- A raised stand on the base plate of an indoor robot. One copy carries the battery bay, the other the sensor bracket.
- Datum: the plate's top is z = 0; x runs outward from the drive axle, y across.
- Below: M5 tapped holes in the plate at (82, ±60) and (218, ±13).
- Above: a level seat at z = 46, with M4 threads at (160, ±48) and (184, ±48). Leave free holes for M3 stud ends at (163, ±27).
- Castors swivel on both sides. Their round openings in the plate are centred at (172, ±96), radius 62, at one end of the robot, and at (155, ±114), radius 66, at the other. The castors' seats reach in to y = ±63. Their wheels stay below z = 41, even with the suspension pushed right up.
- One piece must suit both ends.
- Load: 100 N down, with jolts from door sills. Dry interior.
- 10,000 a year.

The seat has to stand 46 mm up between two swivelling castors, on four screws that lie where the plate is still whole. A single folded sheet does that. I take 4 mm S235: M4 threads cut straight into it get more than five turns, so no nuts are needed.

There are three legs. Two, each 32 mm wide, stand at y = ±60 on the axle side, where there is room. The third is 46 mm wide and goes down the middle at the outer end, between the castor openings. Each ends in a foot turned outward, so a key reaches its screws from above. The top narrows to ±58 beside the castors, which leaves 5 mm to their seats. It still reaches over the openings, but its underside, at z = 42, clears the wheels.

It is laser-cut, bent, tapped and zinc plated. The hole pattern is symmetrical about the middle, so the same piece turned round serves the other end.

The model, in CadQuery:

```python
"""Base bridge. Here z = 0 is the floor; the plate's top, the brief's datum, is at z = 43."""

import cadquery as cq

LIDAR_X = -190
LIDAR_HOLES = [(x, y) for x in (-27, 27) for y in (-27, 27)]
PLATE_Z = 38
PLATE_T = 5
PLATE_TOP = PLATE_Z + PLATE_T
BRIDGE_TOP, BRIDGE_T, BRIDGE_X, BRIDGE_WAIST = 89, 4, (106, 194), 58
BRIDGE_FEET = [(82, -60), (82, 60), (218, -13), (218, 13)]
BRIDGE_TAPS = [(x, y) for x in (160, 184) for y in (-48, 48)]


def shifted(points, x, y):
    return [(x + u, y + v) for u, v in points]


def flange(width, length=22, radius=4):
    """A leg and its foot, running towards +x from the top's edge at x = 0.
    The bends' inner radius is the thickness."""
    t = BRIDGE_T
    upper, lower = BRIDGE_TOP - 2 * t, PLATE_TOP + 2 * t  # the leg's straight part
    end = 3 * t + length
    return (
        cq.Workplane("XZ")
        .moveTo(end, PLATE_TOP)
        .lineTo(3 * t, PLATE_TOP)
        .tangentArcPoint((t, lower), relative=False)
        .lineTo(t, upper)
        .tangentArcPoint((0, BRIDGE_TOP - t), relative=False)
        .lineTo(-t, BRIDGE_TOP - t)  # laps into the top
        .lineTo(-t, BRIDGE_TOP)
        .lineTo(0, BRIDGE_TOP)
        .tangentArcPoint((2 * t, upper), relative=False)
        .lineTo(2 * t, lower)
        .tangentArcPoint((3 * t, PLATE_TOP + t), relative=False)
        .lineTo(end, PLATE_TOP + t)
        .close()
        .extrude(width / 2, both=True)
        .edges("|Z")
        .edges(">X")
        .fillet(radius)
    )


def make_base_bridge():
    """Stands between a pair of castors, and carries the sensor bracket in front, the battery bay behind."""
    x0, x1 = BRIDGE_X
    w = BRIDGE_WAIST
    under = cq.Workplane("XY", origin=(0, 0, BRIDGE_TOP - BRIDGE_T))
    bridge = (
        under.polyline([(x0, -76), (122, -76), (122, -w), (x1, -w), (x1, w), (122, w), (122, 76), (x0, 76)])
        .close()
        .extrude(BRIDGE_T)
    )
    bridge = bridge.edges("|Z").filter(lambda e: abs(abs(e.Center().y) - w) < 0.01).fillet(6)
    bridge = bridge.edges("|Z").filter(lambda e: abs(e.Center().y) > 75 and e.Center().x > x0 + 1).fillet(4)

    for x, y, heading, width in ((x0, -60, 180, 32), (x0, 60, 180, 32), (x1, 0, 0, 46)):
        bridge = bridge.union(flange(width).rotate((0, 0, 0), (0, 0, 1), heading).translate((x, y, 0)))

    lidar = under.pushPoints(shifted(LIDAR_HOLES[:2], -LIDAR_X, 0)).circle(5 / 2).extrude(BRIDGE_T)
    taps = under.pushPoints(BRIDGE_TAPS).circle(4 / 2).extrude(BRIDGE_T)
    feet = cq.Workplane("XY", origin=(0, 0, PLATE_TOP)).pushPoints(BRIDGE_FEET).circle(5.5 / 2).extrude(BRIDGE_T)
    return bridge.cut(lidar).cut(taps).cut(feet)


result = make_base_bridge()
```
